Closing the round rear of a crane's cabinet, this wall also carries the steering unit, whose wheel pushes up with about 7 kN, 118 mm behind it. From the floor under the column (x forward), it joins a bulkhead at x = −107, a base rim at height 170 whose outside is 700 wide with 200 mm corners and ends at x = −355, and a hood that starts at 713; counterweight slabs inside reach y = ±336 and x = −341 with 186 mm corners. Four M12 bolts hold the steering's back plate, whose top edge is at height 424, at y = ±50, heights 335 and 400, two cables of 12 and 6 mm pass at y = 0, height 442, and on each side a stabiliser shoe, x = −197 to −117 and 265 to 463 high, must slide out with its lock pin, whose head stands back to x = −210; 30 a year.

The steering load makes this more than a cover: 7 kN × 118 mm is 0.8 kN m, which tips the back plate about its top edge and pulls at the lower bolts, 89 mm below, with about 4 kN each. So the shell is 8 mm S355 and is welded to the bulkhead and rim.

It is one strip, 543 mm high, laser-cut flat with its openings and then rolled round two corners of 189 mm inner radius. Its outside stands 3 mm inside the rim, which leaves a ledge for the weld. Its inside clears the slabs by 3 mm.

The side openings run from height 235 to 488 and are open toward the bulkhead. They leave 30 mm below the shoe and 25 mm above it, and reach 18° into the corner, to x = −213, which clears its rear edge by 16 mm and the lock pin's head by 3 mm. The bolt holes are 13.5 mm, and a 28 mm hole passes both cables. The cables flex there as the steering turns, and a bare steel edge could chafe them through to the chassis, so the hole is deburred and, after painting, lined with a rubber grommet for 8 mm plate. Its 22 mm bore still passes the 18 mm that the two cables take side by side, and its lips are at most 34 mm across, which keeps the outer one 1 mm above the steering's back plate.

The model, in build123d:

```python
"""Rear shell."""

import math
from collections import namedtuple
from build123d import *

Fold = namedtuple("Fold", "corners thick radius")  # bent strip: corners of its middle line, thickness, inner radius
CLEAR = {3: 3.4, 4: 4.5, 5: 5.5, 6: 6.6, 8: 9, 10: 11, 12: 13.5, 16: 17.5}
HALF = 350
REAR = -355
SEAM = -95
CORNER = 200
SILL = 170
WAIST = 713
BULKHEAD_T, SKIN, BACK = 12, HALF - 3, REAR + 3
BULKHEAD_X = SEAM - BULKHEAD_T
SHELL = Fold([(BULKHEAD_X, 4 - SKIN), (BACK + 4, 4 - SKIN), (BACK + 4, SKIN - 4), (BULKHEAD_X, SKIN - 4)], 8, CORNER - 11)
RECESS_Z, RECESS_ARC = (235, 488), 18
NOSE_Z = 461
BACK_BOLTS = [(y, z) for y in (-50, 50) for z in (335, 400)]
BOTH = (-1, 1)
X = Vector(1, 0, 0)
Z = Vector(0, 0, 1)
CUT = Mode.SUBTRACT


def polar(radius, angle, about=(0, 0)):
    return about[0] + radius * math.cos(math.radians(angle)), about[1] + radius * math.sin(math.radians(angle))


def rounding(before, corner, after, radius):
    """Start, middle and end of the arc that rounds a corner, and the angle turned to the left."""
    come, go = (corner - before).normalized(), (after - corner).normalized()
    angle = math.atan2(come.cross(go).Z, come.dot(go))
    back = radius * math.tan(abs(angle) / 2)
    middle = corner + (go - come).normalized() * (math.hypot(radius, back) - radius)
    return corner - come * back, middle, corner + go * back, math.degrees(angle)


def face_through(turns):
    """A face whose rim runs through points, and through arcs given by three points."""
    edges = []
    for turn, following in zip(turns, turns[1:] + turns[:1]):
        if len(turn) == 3:
            edges.append(Edge.make_three_point_arc(*turn))
        if (turn[-1] - following[0]).length > 1e-6:
            edges.append(Edge.make_line(turn[-1], following[0]))
    face = Face(Wire(edges))
    return face if face.normal_at().Z > 0 else -face


def outline(*corners):
    """A face through corners (x, y), or (x, y, radius) where they are rounded."""
    spots = [Vector(*corner[:2]) for corner in corners]
    return face_through([rounding(spots[k - 1], spots[k], spots[(k + 1) % len(spots)], corner[2])[:3] if len(corner) > 2 else (spots[k],) for k, corner in enumerate(corners)])


def strip(fold):
    """The section of a bent strip."""
    spots, sides = [Vector(*corner) for corner in fold.corners], []
    bends = [rounding(*spots[k : k + 3], fold.radius + fold.thick / 2) for k in range(len(spots) - 2)]
    lefts = [Z.cross((b - a).normalized()) for a, b in zip(spots, spots[1:])]
    for off in (-fold.thick / 2, fold.thick / 2):
        arcs = [(a + p * off, m + (p + q).normalized() * off, b + q * off) for (a, m, b, _), p, q in zip(bends, lefts, lefts[1:])]
        sides.append([(spots[0] + lefts[0] * off,), *arcs, (spots[-1] + lefts[-1] * off,)])
    return face_through(sides[0] + [turn[::-1] for turn in sides[1][::-1]])


def raised(face, z):
    return Pos(0, 0, z) * face


def barrel(diameter, start, way, length, mode=Mode.ADD):
    add(Solid.make_cylinder(diameter / 2, length, Plane(Vector(start), z_dir=way)), mode=mode)


def bore(diameter, start, way, depth):
    barrel(diameter, start, way, depth, CUT)


with BuildPart() as part:
    extrude(raised(strip(SHELL), SILL), WAIST - SILL)
    for s in BOTH:
        centre = (REAR + CORNER, s * (HALF - CORNER))
        far = polar(2 * CORNER, s * (90 + RECESS_ARC), centre)
        extrude(raised(outline(centre, far, (0, far[1]), (0, centre[1])), RECESS_Z[0]), RECESS_Z[1] - RECESS_Z[0], mode=CUT)
    for y, z in BACK_BOLTS:
        bore(CLEAR[12], (BACK, y, z), X, SHELL.thick)
    bore(28, (BACK, 0, NOSE_Z - 19), X, SHELL.thick)  # deburred, for the cables' grommet

result = part.part
```
